The upright plate of a router's head joins the crosswise guides behind it to the vertical guides in front. 150 a year.

Datum: plate centreline, height of the lower crosswise rail, rear face.

- Rear: two guide blocks at 78 mm left and right, height 0, with M6 threads 8 mm deep on 35 × 35 mm. A 20 mm top plate butts on at height 284, with M8 threads at 30 and 104 mm left and right.
- Front: two parallel rails 23 mm wide, 520 mm long, 75 mm left and right, centred at height 239, M6 at 60 mm pitch. Screw bearings: M8, 35 mm left and right, heights 81, 519, 541.
- Top edge at 647: motor plate, M8 at 76 and 94 mm left and right.
- Side braces 240 mm apart, M6 at heights 235, 340 and 450. A hood goes over them, M6 at heights 530 and 620.
- Rear, seen from the front: valve block, M5 at 12 and 98 mm left, height 430; air regulator, M5 at 30 and 90 mm right, height 420.
- Load: 720 N horizontally, 207 mm below and 204 mm before the datum.
- Keep it light.

Everything in the head takes its position from this plate, so it is milled from 25 mm precision plate. In 6061-T6 it weighs about 11 kg; in steel it would be 31 kg.

Two grooves, 23.1 mm wide and 2 mm deep, run the full height. Cut in one set-up, their outer walls line up the rails parallel without a setting gauge. The grooves are 0.1 mm wider than the rails, so each rail must be pressed against its outer wall while its screws are tightened. The cutting force bends the plate with at most 720 × 0.207 = 149 N·m. Over the 23 mm left under the grooves that is no more than about 7 MPa, so stiffness and thread depth decide the thickness. The rail threads are blind, 15 mm deep.

The block screws are counterbored 12 mm from the front. A 20 mm screw then enters the block by 7 of its 8 mm. Some of these heads lie about 2 mm under the rails' edges, so they must be tightened before the rails go on.

The face between the rails has eleven shallow flutes. The plate is anodised black.

CAD program (CadQuery, mm):

```python
"""Carriage plate. Two grooves line up the Z rails; the face between them is fluted.

x runs across, y up and z from the rear face to the front.
"""

import math
import cadquery as cq

PITCH = {3: 0.5, 4: 0.7, 5: 0.8, 6: 1, 8: 1.25, 10: 1.5, 12: 1.75, 16: 2}  # ISO metric coarse
CLEARANCE = {3: 3.4, 4: 4.5, 5: 5.5, 6: 6.6, 8: 9, 10: 11, 12: 13.5}  # ISO 273 medium
COUNTERBORE = {3: 6, 4: 8, 6: 11, 8: 15}  # DIN 974
DRILL_POINT = math.tan(math.radians(31))  # height of a 118 degree point over its radius
RAIL_W = 23
RAIL_PITCH = 60
RAIL_SINK = 9
GUIDE_H = 40
BLOCK_PITCH = 35
SEAT_T = 12
BEAM_H = 250
BEAM_BOTTOM = 955
BEAM_TOP = BEAM_BOTTOM + BEAM_H
X_RAIL_Z = 983
CARRIAGE_W = 240
CARRIAGE_T = 25
CARRIAGE_VS = (-31, 647)
X_BLOCK_U = 78
TOP_PLATE_Z = BEAM_TOP + SEAT_T + GUIDE_H
TOP_PLATE_T = 20
TOP_PLATE_V = TOP_PLATE_Z + TOP_PLATE_T / 2 - X_RAIL_Z
TOP_PLATE_US = (-104, -30, 30, 104)
CHEEK_VS = (235, 340, 450)
Z_RAIL_L = 520
Z_RAIL_V = 239
Z_RAIL_U = 75
Z_RAIL_SINK = 2
FLUTES, FLUTE, FLUTE_PITCH, FLUTE_VS = 11, (5, 2), 10, (310, 500)
BEARING_SCREW_U = 35
HEAD_BLOCK_V = 507
HEAD_BLOCK_SCREW_ZS = (12, 34)
FOOT_BLOCK_V = 66
FOOT_BLOCK_H = 30
Z_MOTOR_PLATE_US = (-94, -76, 76, 94)
HOOD_SCREW_VS = (530, 620)
VALVE_BLOCK_W, VALVE_BLOCK_AT, REGULATOR_W, REGULATOR_AT = 100, (-55, 430), 44, (60, 420)


def row(count, pitch, middle=0):
    return [middle + pitch * (k - (count - 1) / 2) for k in range(count)]


def both(value, middle=0):
    return [middle - value, middle + value]


def grid(xs, ys):
    return [(x, y) for x in xs for y in ys]


def rail_holes(length):
    return row(int((length - 2 * RAIL_SINK) // RAIL_PITCH) + 1, RAIL_PITCH)


def tapped(face, points, m, depth):
    """Blind tapped holes below a face, drilled three pitches deeper than their thread."""
    r, core = m / 2, round(m - PITCH[m] + 0.01, 1) / 2
    reach = depth + 3 * PITCH[m]
    form = (
        cq.Workplane("XZ")
        .polyline([(0, 0), (r, 0), (r, -depth), (core, -depth), (core, -reach), (0, -reach - core * DRILL_POINT)])
        .close()
        .revolve(360, (0, 0, 0), (0, 1, 0))
        .val()
    )
    return face.pushPoints(points).eachpoint(lambda loc: form.moved(loc), True)


BLOCK_SCREW_US = [u for middle in both(X_BLOCK_U) for u in row(2, BLOCK_PITCH, middle)]
BEARING_SCREW_VS = [FOOT_BLOCK_V + FOOT_BLOCK_H / 2, *(HEAD_BLOCK_V + z for z in HEAD_BLOCK_SCREW_ZS)]
RAIL_GROOVE = RAIL_W + 0.1
CARRIAGE_H = CARRIAGE_VS[1] - CARRIAGE_VS[0]
CARRIAGE_V = sum(CARRIAGE_VS) / 2

# plate with its rail grooves, flutes and through holes, all from the front face
plate = (
    cq.Workplane("XY", origin=(0, CARRIAGE_V, 0))
    .box(CARRIAGE_W, CARRIAGE_H, CARRIAGE_T, centered=(True, True, False))
    .copyWorkplane(cq.Workplane("XY", origin=(0, 0, CARRIAGE_T)))
    .pushPoints(grid(both(Z_RAIL_U), [CARRIAGE_V]))
    .rect(RAIL_GROOVE, CARRIAGE_H)
    .cutBlind(-Z_RAIL_SINK)
    .pushPoints(grid(row(FLUTES, FLUTE_PITCH), [sum(FLUTE_VS) / 2]))
    .slot2D(FLUTE_VS[1] - FLUTE_VS[0] + FLUTE[0], FLUTE[0], 90)
    .cutBlind(-FLUTE[1])
    .pushPoints(grid(BLOCK_SCREW_US, row(2, BLOCK_PITCH)))
    .cboreHole(CLEARANCE[6], COUNTERBORE[6], 12)
    .pushPoints(grid(TOP_PLATE_US, [TOP_PLATE_V]))
    .cboreHole(CLEARANCE[8], COUNTERBORE[8], 9)
    .pushPoints(grid(both(BEARING_SCREW_U), BEARING_SCREW_VS))
    .hole(8)
)

# Z rail screws
groove_floor = cq.Workplane("XY", origin=(0, 0, CARRIAGE_T - Z_RAIL_SINK))
rail_screws = grid(both(Z_RAIL_U), [Z_RAIL_V + v for v in rail_holes(Z_RAIL_L)])
plate = plate.cut(tapped(groove_floor, rail_screws, 6, 15))

# cheeks and hood, in both sides
side_vs = CHEEK_VS + HOOD_SCREW_VS
right = cq.Workplane("YZ", origin=(CARRIAGE_W / 2, 0, CARRIAGE_T / 2))
left = cq.Workplane("ZY", origin=(-CARRIAGE_W / 2, 0, CARRIAGE_T / 2))
plate = plate.cut(tapped(right, grid(side_vs, [0]), 6, 17))
plate = plate.cut(tapped(left, grid([0], side_vs), 6, 17))

# Z motor plate, in the top edge
top = cq.Workplane("ZX", origin=(0, CARRIAGE_VS[1], CARRIAGE_T / 2))
plate = plate.cut(tapped(top, grid([0], Z_MOTOR_PLATE_US), 8, 18))

# valve block and regulator, in the rear face
rear = cq.Workplane("YX")
rear_screws = (
    grid([VALVE_BLOCK_AT[1]], both(VALVE_BLOCK_W / 2 - 7, VALVE_BLOCK_AT[0]))
    + grid([REGULATOR_AT[1]], both(REGULATOR_W / 2 + 8, REGULATOR_AT[0]))
)
plate = plate.cut(tapped(rear, rear_screws, 5, 12))

result = plate
```
